Close the rear end of a Ø40 brushed motor and carry its rear bearing. The motor is used outdoors at IP65, and we build 20,000 a year.

Zero is the gasket face against the motor's steel can; positive points out of the motor.
- The can's end lies 0.4 mm inwards, beyond the squeezed gasket. From there its bore is Ø37 for 6.2 mm, and centres the cap.
- The ball bearing is 5x13x4 and lies from 1.5 to 5.5 mm. It must slide endwise in its seat.
- Behind it a wave washer, Ø9.5 to Ø12.7, pushes it forward with about 15 N and needs 1.0 mm.
- The Ø5 shaft ends at 6.5 mm.
- Two M3 tie screws, opposite each other at radius 16 mm, clamp the cap. Heads are Ø6.9, on soft Ø5.5 sealing washers.

The bearing's radial load is below 10 N. Behind the cap there is free space.

Loads are small, and the work is in centring, sealing and holding a bearing. A die casting in A380 forms the shape, and one machining set-up finishes the seat, spigot, face and holes. The spigot can't stay as cast: it has only 0.05 mm of play in the can, less than a casting's tolerance, and it must run true with the seat.

A Ø36.95 spigot, 2.5 mm high, centres in the can's Ø37 bore. The flange is 2.5 mm thick. That is too thin for a bearing, so a round boss rises 10.5 mm behind it, tapering from Ø23.4 with a rounded end that sheds water and leaves the die easily.

The Ø13 seat is 6.5 mm deep: 1.5 mm of lead, 4 mm of bearing and 1 mm for the wave washer, which rests on the shoulder. Behind it a cored hollow, to 10 mm, keeps the shaft's end free and leaves a 3 mm end wall.

The tie screws pass through Ø3.2 holes, close enough to leave the sealing washers a seat. Small bosses inside the spigot back them. The outside is painted.

The model, in build123d:

```python
"""Tail cap."""

from functools import cache
from math import cos, radians, sin, tan
from build123d import *

def polar(radius, angle, about=(0, 0)):
    return (about[0] + radius * cos(radians(angle)), about[1] + radius * sin(radians(angle)))


CASE_R = 20  # motor and cap
CAST_R = 0.5
CLOSE_M3 = 3.2
SPIGOT_L = 2.5
SPIGOT_D = 36.95
SPIGOT_BORE = 33.4
TAIL_T = 2.5
BOSS_D, BOSS_END_D, BOSS_NECK, BOSS_L, BOSS_R = 23.4, 13.4, 2, 10.5, 3
TIE_SCREWS = [polar(16, angle) for angle in (0, 180)]
MOTOR_BEARING = (5, 13, 4)  # 695
STUD_D = 4.8
TAIL_SEAT_Z, TAIL_ROOM = 1.5, (10, 10)
WAVE_GAP = 1
TAIL_SEAT_END = TAIL_SEAT_Z + MOTOR_BEARING[2] + WAVE_GAP


def rounds(points, d, start, end, draft=0):
    """Round bosses or holes, d across at the start."""
    with BuildPart() as part:
        with Locations(*[Pos(x, y, start) * Rot(180 * (end < start), 0, 0) for x, y in points]):
            height = abs(end - start)
            if draft:
                Cone(d / 2, d / 2 - height * tan(radians(draft)), height, align=(Align.CENTER, Align.CENTER, Align.MIN))
            else:
                Cylinder(d / 2, height, align=(Align.CENTER, Align.CENTER, Align.MIN))
    return part.part


def blunt(core, end, radius=CAST_R):
    """A core with the edges round its tip rounded; the tip is its highest (1) or lowest (-1) end."""
    with BuildPart() as part:
        add(core)
        fillet(part.edges().group_by(Axis.Z)[-1 if end > 0 else 0], radius)
    return part.part


def lead_in(points, d, z, way, size=0.3):
    """The chamfer at the mouth of holes that run from z in the given way."""
    return rounds(points, d + 2 * size, z, z + way * size, 45)


def half_section(*corners):
    """What is revolved about z: corners as (diameter, z)."""
    with BuildSketch(Plane.XZ) as sketch:
        with BuildLine():
            Polyline(*[(d / 2, z) for d, z in corners], close=True)
        make_face()
    return sketch.sketch


def circles_at(part, z):
    """The round edges at a height, the smallest first."""
    return part.edges().filter_by(GeomType.CIRCLE).filter_by_position(Axis.Z, z - 0.01, z + 0.01).sort_by(SortBy.RADIUS)


CENTRE = [(0, 0)]


@cache
def tail_body():
    """The tail cap with its boss, without its machined holes."""
    with BuildPart() as part:
        revolve(half_section(
            (0, 0), (SPIGOT_BORE, 0), (SPIGOT_BORE + 0.3, -SPIGOT_L), (SPIGOT_D - 0.6, -SPIGOT_L), (SPIGOT_D, 0.3 - SPIGOT_L), (SPIGOT_D, 0),
            (2 * CASE_R, 0), (2 * CASE_R - 0.1, TAIL_T), (BOSS_D, TAIL_T), (BOSS_D - 0.2, TAIL_T + BOSS_NECK),
            (BOSS_END_D, TAIL_T + BOSS_L), (0, TAIL_T + BOSS_L)), Axis.Z)
        fillet(circles_at(part, TAIL_T + BOSS_L), BOSS_R)
        fillet(circles_at(part, TAIL_T), 0.6)
        fillet(circles_at(part, 0)[0], CAST_R)
        add(rounds(TIE_SCREWS, STUD_D, 0, -SPIGOT_L, 2))
        add(blunt(rounds(CENTRE, TAIL_ROOM[0], 0, TAIL_ROOM[1], 6), 1, 1.5), mode=Mode.SUBTRACT)
    return part.part


with BuildPart() as part:
    add(tail_body())
    add(rounds(CENTRE, MOTOR_BEARING[1], 0, TAIL_SEAT_END), mode=Mode.SUBTRACT)
    add(lead_in(CENTRE, MOTOR_BEARING[1], 0, 1), mode=Mode.SUBTRACT)
    add(rounds(TIE_SCREWS, CLOSE_M3, -SPIGOT_L, TAIL_T), mode=Mode.SUBTRACT)

result = part.part
```
